- The fixed axle on which a desk lamp's head turns, at the end of the arm.
- Datum: the seam between fixed and turning parts; z runs toward the head.
- Arm tube: M10x1 for 5 mm, then a plain nose, 8.8 mm across and 2 mm long, which ends at z = -1.
- Turning sleeve: 13 mm outside. Its bore is 11.3 mm at the seam, narrows by 1 degree a side up to z = 10, and continues as an 8.15 mm eye. Its end face presses on this part at z = 0.
- A catch in the sleeve, 3 mm wide, hangs beside the eye from z = 10 to 6.8. Its round ends are centred 7 degrees each side of its middle. It must stop after 137 degrees each way.
- A nut, M8x1 and 5 mm deep, has its face at z = 16.5 and pulls with 200 N.
- A 4.5 mm cable sleeve runs through the middle.
- Loads: 1.2 N m at the stops, 2 N m in bending.
- Bright finish; 30,000 a year.

Everything here is round except the stop, and two fine threads must run true with the bearing. Free-cutting brass bar, turned in two set-ups and chrome plated, suits that.

The bore is 5.2 mm, enough for the cable sleeve. It leaves a 1.4 mm wall in the 8 mm stud and about 0.8 mm under the thread. There, 2 N m gives 2,000 x 3.39 / 67 = 101 MPa, which the brass bears.

The journal is 11.15 mm across, with the same 1 degree taper as the sleeve's bore, and so runs with 0.15 mm of play. The body below is 13 mm, flush with the sleeve, and its shoulder takes the 200 N.

A 1/8 inch cutter mills the track round the stud, 3 mm deep and open to the outside. Its ends stop the catch at 137 degrees each way. The tube's nose seats on a floor 7 mm inside the mouth. That fixes the spigot's angle, so the thread must be cut in time with the track.

The part in OpenSCAD (millimetres):

```openscad
// Swivel spigot. z = 0 is the seam. Above it: the journal with the stop's track, and the stud that passes through sleeve and yoke.

$fn = 96;
eps = 0.01;

SWIVEL = 137; // each way
THREAD = 10;
FINE = 1;
BREAK = 0.3; // chamfers of edges
LEAD_IN = 0.6; // and of thread ends
SPIGOT_GRIP = 7;
SWIVEL_D = 13;
SPIGOT_BODY = 8;
JOURNAL_D = 11.15;
JOURNAL_L = 9.5;
JOURNAL_DRAFT = 1;
SPIGOT_TAP = 5.5;
CORD_BORE = 5.2;
CORD_LEAD = 0.8;
STUD_D = 8;
STUD_L = 11.2;
// stop: a catch in the sleeve runs in a 1/8 inch track round the stud
TRACK_W = 3.175;
TRACK_Z = 6.5;
CATCH_W = 3;
CATCH_HALF = 7;
TRACK_R = (STUD_D + TRACK_W) / 2;
TRACK_HALF = SWIVEL + CATCH_HALF - (TRACK_W - CATCH_W) / 2 / TRACK_R * 180 / PI;
JOURNAL_SLOPE = tan(JOURNAL_DRAFT);

body = SWIVEL_D / 2;
stud = STUD_D / 2;
bore = CORD_BORE / 2;
core = (THREAD - FINE) / 2;
top = JOURNAL_L + STUD_L;
floor_z = SPIGOT_GRIP - SPIGOT_BODY;
tap = SPIGOT_TAP - SPIGOT_BODY;
shoulder = JOURNAL_D / 2 - JOURNAL_L * JOURNAL_SLOPE;

// A slot round the stud, to so many degrees each side of -x.
// It reaches in to the axis; the stud fills its middle.
module curved_slot(half, width) {
    outer = TRACK_R + width / 2;
    polygon(concat(
        [[0, 0]],
        [for (i = [0 : $fn])
            let (a = 180 + half * (2 * i / $fn - 1))
            [outer * cos(a), outer * sin(a)]]
    ));
    for (side = [-1, 1])
        rotate(180 + side * half)
            translate([TRACK_R, 0])
                circle(d = width);
}

module journal() {
    difference() {
        rotate_extrude()
            polygon([
                [0, -SPIGOT_BODY],
                [body - BREAK, -SPIGOT_BODY],
                [body, -SPIGOT_BODY + BREAK],
                [body, -BREAK],
                [body - BREAK, 0],
                [JOURNAL_D / 2, 0],
                [shoulder + BREAK * JOURNAL_SLOPE, JOURNAL_L - BREAK],
                [shoulder - BREAK, JOURNAL_L],
                [0, JOURNAL_L],
            ]);
        translate([0, 0, TRACK_Z])
            linear_extrude(JOURNAL_L - TRACK_Z + eps)
                curved_slot(TRACK_HALF, TRACK_W);
    }
}

module stud() {
    rotate_extrude()
        polygon([
            [0, 0],
            [stud, 0],
            [stud, top - LEAD_IN],
            [stud - LEAD_IN, top],
            [0, top],
        ]);
}

// Thread from below, cord bore from there to the top
module bores() {
    rotate_extrude()
        polygon([
            [0, -SPIGOT_BODY - eps],
            [THREAD / 2 + BREAK + eps, -SPIGOT_BODY - eps],
            [THREAD / 2, -SPIGOT_BODY + BREAK],
            [THREAD / 2, tap],
            [core, tap],
            [core, floor_z],
            [bore + CORD_LEAD, floor_z],
            [bore, floor_z + CORD_LEAD / tan(59)],
            [bore, top - BREAK],
            [bore + BREAK + eps, top + eps],
            [0, top + eps],
        ]);
}

module spigot() {
    difference() {
        union() {
            journal();
            stud();
        }
        bores();
    }
}

spigot();
```
